The inner wing's skin is 1.5 mm ASA sheet and buckles unless it is held along lines about 55 mm apart. Design the strip that holds it. It runs spanwise along the inside of the skin, from 10 mm to 1,476 mm from the wing root, and the same strip serves under both skins.

Five ribs cross it at 220, 440, 670, 940 and 1,210 mm. They can be notched to suit, and the largest clear distance between ribs is 266 mm. Just beyond each end of the strip the skin is bonded to a further rib, which holds that end through the skin: the root rib ends at 9 mm, and the kink rib begins at about 1,479 mm. Wing bending shortens the strip by up to 0.1 %. Summer sun warms the skin by 25 K. Weight counts, because we fit 72 of these a year.

The strip has to stay straight between ribs while it is squeezed, and weigh little. Spruce is stiff for its weight, takes adhesive and comes as planed strip, so the only work is a saw cut at 1,466 mm.

The section is 4 × 10 mm, set on edge with the narrow side on the skin. At 0.1 % strain and 10 GPa it carries 10 MPa × 40 mm² = 400 N. On edge its second moment is 333 mm⁴, and over 266 mm it buckles at about 460 N with free-turning ends. The same wood laid flat has 53 mm⁴ and would buckle at about 74 N. On edge the strip is just as weak sideways, so it must be bonded to the skin along its whole length: the skin then keeps it from bowing that way.

It stays a plain bar. The notches are in the ribs, so the strip keeps its full depth at every crossing and needs no left or right version.

CAD program (build123d, mm):

```python
"""Inner stringer A. y runs along it from its middle, which lies 743 mm from the wing root; the face at z = 0 is bonded to the skin, and z points out of the wing."""

from collections import namedtuple
from build123d import *

Tip = namedtuple("Tip", "depth setback power fall angle closed step")  # the leading edge falls back by setback over depth
Panel = namedtuple("Panel", "start end lead_in lead_out chord_in chord_out thick camber wall hinge tip")
INNER = Panel(0, 1485, 180, 130, 662, 537, 0.14, 0.035, 1.5, 0.815, None)
OUTER = Panel(0, 1140, 130, 96, 537, 420, 0.14, 0.035, 1.5, 0.815, Tip(125, 370, 3.5, 0, 60, True, 160))
Run = namedtuple("Run", "panel start length shares")
STRINGERS = [Run(INNER, 10, 1466, (0.085, 0.16, 0.24, 0.44, 0.525, 0.605)), Run(INNER, 10, 684, (0.685,)), Run(INNER, 800, 676, (0.685,)),
             Run(OUTER, 9, 981, (0.16, 0.24, 0.44, 0.525)), Run(OUTER, 9, 457, (0.605, 0.685)), Run(OUTER, 574, 416, (0.605, 0.685))]
STRINGER = (4, 10)
DOWN = (Align.CENTER, Align.CENTER, Align.MAX)
k = 0

with BuildPart() as stringer:
    Box(STRINGER[0], STRINGERS[k].length, STRINGER[1], align=DOWN)

result = stringer.part
```
